This is the sliding sleeve that presses a live centre down on the upper end of a grinding arbor. It slides in an iron barrel with a 50 mm bore, 180 mm long, with a 5 mm thick rod wiper in its lower mouth. The hydraulic cylinder closes its top, and lifts with 1.6 kN. Counting from the barrel's lower face, the working position puts the sleeve's lower end 75 mm below and the shoulder of the cylinder rod 105 mm above; from there it lifts 70 mm. The rod ends in an M12 thread 18 mm long.

The centre has a Morse 2 shank to ISO 296, 64 mm long and without a tang. Its head stays 3 mm off the sleeve, and its point lies 49 mm below. Expect 2.4 kN downward and up to 500 N sideways at the point, in oil that carries grinding grit. Sixty a year.

The two end positions make it 180 mm long. When lifted it still stands 5 mm out of the barrel, so the wiper never loses it. When down, 100 mm stays guided above the wiper, twice the diameter.

The air above the sleeve needs a vent in the barrel. Without one, a full lift squeezes it from 75 mm to 5, which without leaks means 14 bar over the air outside and 2.4 kN against the cylinder's 1.6, and the way down sucks gritty oil past the wiper. So I ask the barrel's designer for a 4 mm vent through the wall, 170 mm above the barrel's lower face and between the cylinder's screws, with a hose to clean air outside the spray. The lifted sleeve reaches up to 175 mm and would shut it, so I also ask for the bore to be widened to 52 mm over its top 15 mm. That takes nothing from the guide in the working position, where the sleeve ends at 105 mm, and the sleeve itself stays plain. It must not run in a barrel without this vent.

I grind the outside to 49.97 mm, which leaves 0.03 mm of play. Over 100 mm of guide the point can then lean by 0.03 / 100 × 179 = 0.05 mm, which has to be tested under the cut. The side load bends it by 500 × 0.129 = 65 N m where the bore begins to guide it, above the wiper. That is only 5 MPa, so stiffness and wear matter here, not strength.

Grit calls for a hard skin. Nitriding steel gets one with little distortion, so the stock left for grinding can be small. The outside and the socket are ground after it.

The Morse socket is 69 mm deep and the M12 hole 24, with solid steel between them. There is no drift slot that could let oil in; the centre is wedged out at the 3 mm gap behind its head.

The part in build123d (millimetres):

```python
"""Quill. z runs up from its lower end, which lies 75 mm below the barrel's lower face in the working position."""

from types import SimpleNamespace as Sizes
from build123d import *

TIGHT = 0.03
MT2 = Sizes(d=17.78, taper=0.05, length=64)
TAILSTOCK = Sizes(foot_w=146, ledge=40, foot_t=25, foot_z=(130, 290), arm_w=48, tenon=4, d=90, core=42, z=(190, 370), quill=50, quill_z=(115, 295))
QUILL_RANGE = (0, 70)
QUILL_CYLINDER = Sizes(square=62, length=55 + QUILL_RANGE[1], bore=32, rod=18, thread=12, tip=18, bolts=68)
WAYS = {"+x": (1, 0, 0), "-x": (-1, 0, 0), "+y": (0, 1, 0), "-y": (0, -1, 0), "+z": (0, 0, 1), "-z": (0, 0, -1)}


def onward(start, length):
    return tuple(sorted((start, start + length)))


ADD = Mode.ADD
CUT = Mode.SUBTRACT


def cross_plane(axis, at):
    """The sketch plane across an axis. Its coordinates are (y, z), (x, z) or (x, y)."""
    return {"x": Plane.YZ.offset(at), "y": Plane.XZ.offset(-at), "z": Plane.XY.offset(at)}[axis]


def push(sketch, axis, span, mode=ADD):
    extrude(sketch.sketch, span[1] - span[0], dir=WAYS["+" + axis], mode=mode)


def rounds(axis, span, d, centres=((0, 0),), mode=ADD):
    with BuildSketch(cross_plane(axis, span[0])) as sketch:
        with Locations(*[c[:2] for c in centres]):
            Circle(d / 2)
    push(sketch, axis, span, mode)


def bore(axis, span, d, centres=((0, 0),)):
    rounds(axis, span, d, centres, CUT)


def turned(outline, mode=ADD, lead=0):
    """Revolves an outline of (diameter, z) about z; lead is the chamfer of its outer corners."""
    points = [Vector(d / 2, z) for d, z in outline]
    around = list(zip([points[-1], *points], points, [*points[1:], points[0]]))
    sense = sum(a.cross(b).Z for a, b, c in around)
    outer = [b for a, b, c in around if b.X and (b - a).cross(c - b).Z * sense > 0 and min((b - a).length, (c - b).length) > 2 * lead]
    with BuildSketch(Plane.XZ) as sketch:
        Polygon(*points, align=None)
        if lead:
            chamfer([sketch.vertices().sort_by_distance(corner)[0] for corner in outer], lead)
    revolve(sketch.sketch, Axis.Z, mode=mode)


def morse(taper, length, mode=ADD, way=-1, over=0):
    turned([(0, 0), (taper.d + over, 0), (taper.d + over - taper.taper * length, way * length), (0, way * length)], mode)


length = TAILSTOCK.quill_z[1] - TAILSTOCK.quill_z[0]
with BuildPart() as quill:
    rounds("z", (0, length), TAILSTOCK.quill - TIGHT)
    chamfer(quill.edges().filter_by(GeomType.CIRCLE), 1)
    morse(MT2, MT2.length + 5, CUT, 1)
    bore("z", onward(length, -QUILL_CYLINDER.tip - 6), QUILL_CYLINDER.thread)

result = quill.part
```
